We need the sheet for a stepper motor's stator: a 52 mm stack that carries the coils and makes 200 steps a turn in two phases.

From the shaft axis:
- The rotor is 29.89 mm across with 50 teeth, each 0.73 mm wide. The air gap is 0.06 mm.
- Eight coils sit at 45°, the first level. Each has 20 turns of 0.71 mm wire, wound by a needle from inside the bore, over 1 mm of insulation.
- End caps are octagons, 56.4 mm over flats. Four M3 screws pass at 25.46 mm radius on the diagonals, and 3.1 mm cap pegs enter at the same radius on the level axis.

The field alternates at up to 2,500 Hz. The bore is lapped after assembly. Rolled sheet has a grain, which must not favour one direction in the stack. About 2.1 million sheets a year.

At 2,500 Hz solid iron would heat up, so the stack is made of 0.5 mm M400-50A sheets. Two million a year justify a progressive stamping die.

Each of the eight poles has six teeth at the rotor's 7.2° pitch. Poles 45° apart are then 6.25 pitches apart, which gives the quarter-pitch step. Once the bore is lapped, grooves are 1.15 mm wide and 0.8 mm deep, leaving 0.74 mm teeth to match the rotor's.

The pole is 4.4 mm wide. Its tips stand 1.6 mm apart, so the needle can enter the slot. The yoke is 5.6 mm deep. The 3.3 mm holes sit behind the poles, where the flux divides; they leave 2.3 mm of steel, just over half a pole's width.

Screws and pegs need only six holes. I punch eight, so that any sheet can be turned by 45° steps to even out the grain.

The bore is punched at 29.9 mm, which leaves 0.055 mm of stock a side to bore and lap away. Punched at its finished 30.01 mm, it would leave nothing to lap: cleaning up the stack would widen the air gap. The grooves' floors are set from the finished bore, so the grooves are 0.855 mm deep as punched.

CAD program (CadQuery, mm):

```python
"""Stator lamination, with its bore as punched."""

import math
import cadquery as cq

BODY, BODY_R = 56.4, 1.5  # over the flats of the octagon; its corners
BORE, PUNCHED_BORE = 30.01, 29.9  # as lapped in the stack, where the grooves are measured from; as the die leaves it
SCREW_SQUARE = 36
SCREW_CIRCLE = SCREW_SQUARE / math.sqrt(2)
SCREW_HOLE = 3.3
SHEET = 0.5
POLES, POLE_TEETH, ROTOR_TEETH = 8, 6, 50
POLE_ANGLE, TOOTH_ANGLE = 360 / POLES, 360 / ROTOR_TEETH
POLE_W, SHOE_BACK, SHOE_TIP, YOKE = 4.4, 16.9, 17.6, 22.6  # the last three from the axis
SLOT_MOUTH, SLOT_R = 1.6, 0.3
GROOVE_W, GROOVE_FLOOR_W, GROOVE_SIDE, GROOVE_H = 1.15, 0.65, 0.35, 0.8


def slope(degrees):
    return math.tan(math.radians(degrees))


def turned(point, degrees):
    c, s = math.cos(math.radians(degrees)), math.sin(math.radians(degrees))
    return (point[0] * c - point[1] * s, point[0] * s + point[1] * c)


def octagon_corners(flats):
    return [turned((flats / 2, flats / 2 * slope(POLE_ANGLE / 2)), k * POLE_ANGLE) for k in range(POLES)]


def across_slot(half):
    """Corners beside the pole on +x, followed by their mirror images beside the next pole."""
    return half + [turned((x, -y), POLE_ANGLE) for x, y in reversed(half)]


def slot_corners():
    mouth = [turned((r, -SLOT_MOUTH / 2), POLE_ANGLE / 2) for r in (BORE / 2 - 1, SHOE_TIP)]
    corners = across_slot([*mouth, (SHOE_BACK, POLE_W / 2), (YOKE, POLE_W / 2)])
    return corners[:4] + [(YOKE, YOKE * slope(POLE_ANGLE / 2))] + corners[4:]


def groove_corners():
    r = BORE / 2
    half = [(r - 0.5, -GROOVE_W / 2), (r + GROOVE_SIDE, -GROOVE_W / 2), (r + GROOVE_H, -GROOVE_FLOOR_W / 2)]
    return half + [(x, -y) for x, y in reversed(half)]


def groove_angles():
    return [pole * POLE_ANGLE + (k - POLE_TEETH / 2 + 1) * TOOTH_ANGLE for pole in range(POLES) for k in range(POLE_TEETH - 1)]


def stator_openings():
    """Winding slots and the grooves between the teeth."""
    slot = cq.Workplane("XY").polyline(slot_corners()).close().extrude(SHEET).edges("|Z").fillet(SLOT_R).val()
    groove = cq.Workplane("XY").polyline(groove_corners()).close().extrude(SHEET).val()
    places = [(slot, pole * POLE_ANGLE) for pole in range(POLES)] + [(groove, angle) for angle in groove_angles()]
    return cq.Workplane("XY").newObject([shape.rotate((0, 0, 0), (0, 0, 1), angle) for shape, angle in places])


lamination = (
    cq.Workplane("XY")
    .polyline(octagon_corners(BODY))
    .close()
    .extrude(SHEET)
    .edges("|Z")
    .fillet(BODY_R)
    .faces(">Z")
    .workplane(origin=(0, 0, 0))
    .hole(PUNCHED_BORE)
    .polarArray(SCREW_CIRCLE, 0, 360, POLES)  # eight holes, so that sheets can be turned to even out the grain
    .hole(SCREW_HOLE)
    .cut(stator_openings())
)

result = lamination
```
